- In an electric linear actuator, a ball nut travels along a turning screw. This part keeps the nut from turning and guides it.
- Datum: the rear end of the steel cover tube, on its axis.
- Cover tube: bore 46.8 mm. The space ends at 410 mm, where the tube's cap begins.
- Two acetal sliders ride round the nut. Together they form a ring 43.1 mm across, split along one plane, with 3.4 mm between their flat edges on both sides. They are 51.8 mm long and run between 2.5 and 404.3 mm.
- Inside the sliders moves a steel carrier, 38 mm in diameter.
- Torque: up to 6.8 N m either way, passed from the slider edges to the tube.
- Life: 20,000 cycles out and back, greased, −30 to +70 °C.
- Make 20,000 a year.

Two keys along a 410 mm bore would be slow to cut in the steel tube. An extrusion die gives them for nothing, so the guide is a separate liner in 6063-T6, sawn to length and anodised for the sliders to run on.

The section is a 1.5 mm wall, 46.4 mm outside and 43.4 mm inside, with two opposite keys 3 mm wide. They fit between the slider edges with 0.2 mm each side. Their tips stand 19.6 mm from the axis, 0.6 mm clear of the carrier. Tips and roots are rounded to 0.4 mm.

The torque puts 6.8 / (2 x 0.0206) = 165 N on each key. Over 51.8 mm of slider and about 1.2 mm of flat flank that is 2.7 MPa, which acetal bears.

The liner is glued into the tube through a gap of 0.2 mm. The bond covers the whole outside, nearly 60,000 mm², so the torque shears it by only 6,800 / (23.2 x 60,000) = 0.005 MPa.

The part in OpenSCAD (millimetres):

```openscad
// Liner.

$fn = 192;

TUBE_END_Z = 462;
TUBE_Z = 28;
CAP_L = 24;
TUBE_L = TUBE_END_Z - TUBE_Z;
LINER_D = 46.4;
LINER_BORE = 43.4;
KEY_W = 3;
KEY_R = 19.6;
LINER_L = TUBE_L - CAP_L;
FILLET_R = 0.4;

module keys() {
    for (a = [90, 270])
        rotate(a)
            translate([KEY_R + 1.5, 0])
                square([3, KEY_W], center = true);
}

// Bore opening, rounded at the key tips and at the key roots
module bore() {
    offset(r = FILLET_R) offset(delta = -FILLET_R)
        offset(r = -FILLET_R) offset(delta = FILLET_R)
            difference() {
                circle(d = LINER_BORE);
                keys();
            }
}

linear_extrude(height = LINER_L)
    difference() {
        circle(d = LINER_D);
        bore();
    }
```
